People stop this robot by striking a button behind its chest, and start it again with a second one beside it. Both face upward, and this piece holds them.

- Mounting face: the flat, upright back of the chest, 1.5 mm sheet. It has four holes for M3 screws put in from inside the chest: 36 mm to each side of the middle, in two rows 20 mm apart.
- The buttons' lead comes through the chest 42 mm below the upper row, in the middle.
- Stop button: 16 mm thread, head 28 mm across, nut 24 mm across flats, 32 mm deep below the panel's top.
- Start button: 12 mm thread, head 20 mm, nut 18 mm, 18 mm deep.
- A blow of 150 N downward on the stop button.
- No sharp edges toward people.
- One per robot, 20 a year.

The blow wants to fold the shelf down against the chest, so I give it two deep cheeks. The stop button stands 23 mm from the chest, which makes 150 × 23 = 3,450 N mm. The cheeks press on the chest 46 mm below the top, 34 mm below the upper screws. Those two share 3,450/34 = 101 N, which is little for M3.

So 1.5 mm 5052-H32 aluminium is enough, laser-cut, folded and powder-coated. The top is 96 × 44 mm. The buttons stand 38 mm apart, which leaves 14 mm between their heads, so a hand that strikes one need not touch the other.

A 40 mm flange lies on the chest and carries four press nuts, since the screws come from inside. It ends above the lead's hole. The cheeks taper to 16 mm at the rear, where a folded lip stiffens the edge and turns it away from people. The underside stays open for nuts and plugs.

CAD program (CadQuery, mm):

```python
"""Button shelf, as it sits on the robot: x is forward, y to the robot's left, z up. The origin lies inside the chest, in its middle, 147 mm ahead of its back and 138 mm below the shelf's top."""

from math import sqrt
import cadquery as cq

SKIN = 1.5
BEND_RADIUS = 1.5
CORNER = 2
REACH = 3.5
CLEAR = {12: 12.3, 16: 16.3}
CLINCH = 4.2  # press nuts: shank
CHEST_REAR = -147
SHELF_REAR, SHELF_HALF, SHELF_TOP, SHELF_DROP = -191, 48, 138, (16, 46)  # behind the chest

DEPTH = CHEST_REAR - SHELF_REAR
MIDDLE = (CHEST_REAR + SHELF_REAR) / 2
BACK = BEND_RADIUS + SKIN  # from a sharp edge to where its bend begins
RELIEF = 1.45 * BACK + SKIN  # radius of the corner reliefs
BEND_START = sqrt(RELIEF**2 - BACK**2)  # from a sharp corner to the end of a bend


def bend(plane, edge, side, half_length):
    """A quarter round from the top down to the flange at edge; side is the way it faces."""
    u, v = edge - side * BACK, SHELF_TOP - BACK
    k = sqrt(0.5)
    return (
        cq.Workplane(plane, origin=(MIDDLE if plane == "YZ" else 0, 0, 0))
        .moveTo(u, v + BACK)
        .threePointArc((u + side * BACK * k, v + BACK * k), (u + side * BACK, v))
        .lineTo(u + side * BEND_RADIUS, v)
        .threePointArc((u + side * BEND_RADIUS * k, v + BEND_RADIUS * k), (u, v + BEND_RADIUS))
        .close()
        .extrude(half_length, both=True)
    )


def lip(x, width):
    """A flange that hangs from the top, with its rear face at x."""
    half = SHELF_HALF - 2
    high, low = SHELF_TOP - BACK, SHELF_TOP - width
    return (
        cq.Workplane("YZ", origin=(x, 0, 0))
        .polyline([(-half, low), (half, low), (half, high), (-half, high)])
        .close()
        .extrude(SKIN)
        .edges("|X and <Z")
        .fillet(CORNER)
        .pushPoints([(-SHELF_HALF, SHELF_TOP), (SHELF_HALF, SHELF_TOP)])
        .circle(RELIEF)
        .cutBlind(SKIN)
    )


top = (
    cq.Workplane("XY", origin=(MIDDLE, 0, SHELF_TOP))
    .rect(DEPTH - 2 * BACK, 2 * (SHELF_HALF - BACK))
    .extrude(-SKIN)
    .rarray(DEPTH, 2 * SHELF_HALF, 2, 2)
    .circle(RELIEF)
    .cutBlind(-SKIN)
)

# cheek, with a round relief in each upper corner and a slot beside each end of the bend
slot_offset = BEND_START - SKIN / 2
cheek = (
    cq.Workplane("XZ", origin=(0, SHELF_HALF, 0))
    .polyline([
        (SHELF_REAR, SHELF_TOP - BACK),
        (CHEST_REAR, SHELF_TOP - BACK),
        (CHEST_REAR, SHELF_TOP - SHELF_DROP[1]),
        (CHEST_REAR - 12, SHELF_TOP - SHELF_DROP[1]),
        (SHELF_REAR, SHELF_TOP - SHELF_DROP[0]),
    ])
    .close()
    .extrude(SKIN)
    .edges(cq.selectors.NearestToPointSelector((CHEST_REAR - 12, SHELF_HALF - SKIN / 2, SHELF_TOP - SHELF_DROP[1])))
    .fillet(6)
    .edges(cq.selectors.NearestToPointSelector((SHELF_REAR, SHELF_HALF - SKIN / 2, SHELF_TOP - SHELF_DROP[0])))
    .fillet(3)
    .pushPoints([(SHELF_REAR, SHELF_TOP), (CHEST_REAR, SHELF_TOP)])
    .circle(RELIEF)
    .cutBlind(SKIN)
    .pushPoints([(x, SHELF_TOP - BACK / 2) for x in (SHELF_REAR + slot_offset, CHEST_REAR - slot_offset)])
    .slot2D(BACK + 2 * SKIN, SKIN, 90)
    .cutBlind(SKIN)
)

shelf = (
    top
    .union(bend("XZ", SHELF_REAR, -1, SHELF_HALF - BEND_START))
    .union(bend("XZ", CHEST_REAR, 1, SHELF_HALF - BEND_START))
    .union(bend("YZ", SHELF_HALF, 1, DEPTH / 2 - BEND_START))
    .union(bend("YZ", -SHELF_HALF, -1, DEPTH / 2 - BEND_START))
    .union(cheek)
    .union(cheek.mirror("XZ"))
    .union(lip(SHELF_REAR, SHELF_DROP[0]))
    .union(lip(CHEST_REAR - SKIN, 40))
)

SHELF_SEAM = [(y, SHELF_TOP - z) for y in (SHELF_HALF - 12, 12 - SHELF_HALF) for z in (12, 32)]
STOP_BUTTON, START_BUTTON = [(SHELF_REAR + 21, y) for y in (-14, 24)]  # struck downward, which cannot tip the robot

shelf = (
    shelf
    .copyWorkplane(cq.Workplane("XY", origin=(0, 0, SHELF_TOP)))
    .pushPoints([STOP_BUTTON])
    .hole(CLEAR[16], REACH)
    .pushPoints([START_BUTTON])
    .hole(CLEAR[12], REACH)
    .copyWorkplane(cq.Workplane("YZ", origin=(CHEST_REAR + SKIN, 0, 0)))
    .pushPoints(SHELF_SEAM)
    .hole(CLINCH, 2 * SKIN + 0.5)
)

result = shelf
```
